A robot vacuum cleaner parks over a dock and takes its charge through two contacts in its underside. This part is one of those contacts.

- It carries 0.6 A at 19 V from a sprung dock contact, which slides onto it from the front and may land 6 mm off centre.
- It sits on a plinth that faces the floor, 23 mm across and 24 mm fore and aft, and may stand up to 1 mm proud of it.
- The plastic is 4 mm thick from the plinth's face to the inside of the robot. Two slots go through it, 5.4 mm across and 1 mm fore and aft, centred 8.5 mm ahead of and behind the plinth's middle.
- A wire is soldered to it inside the robot.
- It must stay bright and conducting in household dust, and not work loose.
- 400,000 a year.

The pad must conduct, resist wear and hold itself in plastic. Brass strip, 0.4 mm thick, does all three: it stamps and folds easily, takes solder, and gets a nickel plating against tarnish.

The face is 15.5 x 16 mm. Half of 15.5 is 7.75, so a contact that lands 6 mm off centre still touches. The corners are rounded to 1.5 mm.

Two tabs, 5 mm wide, bend up from the front and rear edges and pass through the slots. Near the middle, the bends also give the sliding contact a round edge to climb. Inside, 4 mm up, each tab is folded outward for 2.5 mm onto the floor. That clamps the pad with no screw or glue, and a folded end is the place for the wire. The tabs are 0.4 mm thick in a 1 mm slot, so they go in straight by hand before folding. Outside, only the strip's own 0.4 mm stands proud.

The part in FreeCAD (millimetres):

```python
"""Charging pad. The pad's top lies on z = 0. Its two tabs are pushed through the floor and folded outward."""

import FreeCAD as App
import Part
from FreeCAD import Vector

WALL = 3
BASE = 10
FLOOR = BASE + WALL
PAD = (15.5, 16)
PLINTH_Z = 9
PAD_T, PAD_TAB, PAD_FOLD = 0.4, 5, 2.5  # strip, width of the tabs, their folded ends


def fillet_along_x(solid, radius, *corners):
    """Round the edges along x that pass through the corners (y, z)."""
    points = [Vector(0, *corner) for corner in corners]
    edges = [e for e in solid.Edges if any(e.CenterOfMass.distanceToPoint(p) < 1e-4 for p in points)]
    return solid.makeFillet(radius, edges)


PAD_RISE = FLOOR - PLINTH_Z  # the tabs pass through the floor

y, t = PAD[1] / 2, PAD_T

pad = Part.makeBox(PAD[0], PAD[1], t, Vector(-PAD[0] / 2, -y, -t))
pad = pad.makeFillet(1.5, [e for e in pad.Edges if e.BoundBox.ZLength > t / 2])

profile = [
    (y - 1, -t),
    (y + 2 * t, -t),
    (y + 2 * t, PAD_RISE),
    (y + 2 * t + PAD_FOLD, PAD_RISE),
    (y + 2 * t + PAD_FOLD, PAD_RISE + t),
    (y + t, PAD_RISE + t),
    (y + t, 0),
    (y - 1, 0),
]
points = [Vector(-PAD_TAB / 2, *p) for p in profile]
tab = Part.Face(Part.makePolygon(points + points[:1])).extrude(Vector(PAD_TAB, 0, 0))
tab = fillet_along_x(tab, 2 * t, (y + 2 * t, -t), (y + t, PAD_RISE + t))  # outside of the bends
tab = fillet_along_x(tab, t, (y + 2 * t, PAD_RISE), (y + t, 0))  # inside of the bends

result = pad.multiFuse([tab, tab.mirror(Vector(0, 0, 0), Vector(0, 1, 0))]).removeSplitter()
Part.show(result)
```
